A small motor sits upright above a 1.5 mm aluminium plate and drives a disc below it, at 1,800 rpm and up to 0.25 N m. You are designing the piece between motor and plate. Heights are from the plate's top.

- Motor: 42 mm across, with a 13 mm pilot 3 mm high and two M3 threads 25 mm apart. It gives off about 10 W, which must reach the plate; the housing is plastic.
- Shaft: 8 mm, through an 8 x 18 x 7 mm rotary seal that keeps out fertiliser dust. Seal and motor must share an axis. The plate's hole round the shaft is 16 mm.
- Shutter: 3 mm thick, bored 42.3 mm. It lies on the plate and swings 45° about your piece.
- Housing: its foot is bored 42.4 mm from 7 to 12 mm up, and the motor's room starts above. Wash water must not get past.

We build 150 a year, one in each.

Heat decides the material. Through 12 mm of 6061 aluminium, 10 W costs less than 1 K; plastic would cook the motor.

The piece is a 42 mm disc, 12 mm high: 7.3 mm for the seal, 3 mm for the motor's pilot and 1.7 mm left between them. That puts the motor's face level with the top of the housing's foot. Seal seat (18.02 mm), pilot bore (13.1 mm) and outside are turned in one chucking, so they share an axis.

The seal's seat is 0.3 mm deeper than the seal, which is pressed in to the seat's floor. Seals of this width vary by 0.2 mm either way, and the plate's hole is smaller than the seal, so in a 7 mm seat a wide one would stand out by 0.2 mm, hold the piece off the plate and break the heat's path. Here even that one lies 0.1 mm inside the face.

The lower part of the outside is the shutter's pivot, with 0.3 mm of play. Higher up, inside the housing's foot, a groove with a 39.2 mm root takes an O-ring of 2 mm cord. The gap there is 1.6 mm, so the ring is squeezed by a fifth.

Two 3.4 mm holes let the motor's screws pass from under the plate, which clamps plate, carrier and motor face to face for the heat. These holes lead past both O-ring and shaft seal, so the screws are bedded in sealant, head and shank.

The model, in CadQuery:

```python
"""Motor carrier. Centres motor and seal, and leads the motor's heat into the gate plate; its outside is the gate's pivot."""

import cadquery as cq

CLEAR = {3: 3.4, 4: 4.5, 5: 5.5, 6: 6.6}  # clearance holes
LEAD_IN = 0.5
SEAL, SEAL_BORE = (8, 18, 7), 18.02  # rotary shaft seal, seat H8
SEAL_SPARE = 0.3  # the seat's extra depth, as seals vary by 0.2 in width
CARRIER_D = 42
CARRIER_L = 12
CARRIER_GROOVE = (39.2, 8, 10.7)
MOTOR_PILOT = 13
MOTOR_HOLES = 25
CEMENT = 0.1


def both_sides(points):
    return [*points, *[(-x, y) for x, y in reversed(points)]]


MOTOR_SCREWS = both_sides([(MOTOR_HOLES / 2, 0)])

root, low, high = CARRIER_GROOVE
carrier = (
    cq.Workplane("XY")
    .circle(CARRIER_D / 2)
    .extrude(low)
    .faces(">Z")
    .workplane()
    .circle(root / 2)
    .extrude(high - low)
    .faces(">Z")
    .workplane()
    .circle(CARRIER_D / 2)
    .extrude(CARRIER_L - high)
    .faces("<Z")
    .workplane()
    .cboreHole(MOTOR_PILOT + CEMENT, SEAL_BORE, SEAL[2] + SEAL_SPARE)
    .faces("<Z")
    .edges()
    .chamfer(LEAD_IN)
    .faces("<Z")
    .workplane(origin=(0, 0, 0))
    .pushPoints(MOTOR_SCREWS)
    .hole(CLEAR[3])
)

result = carrier
```
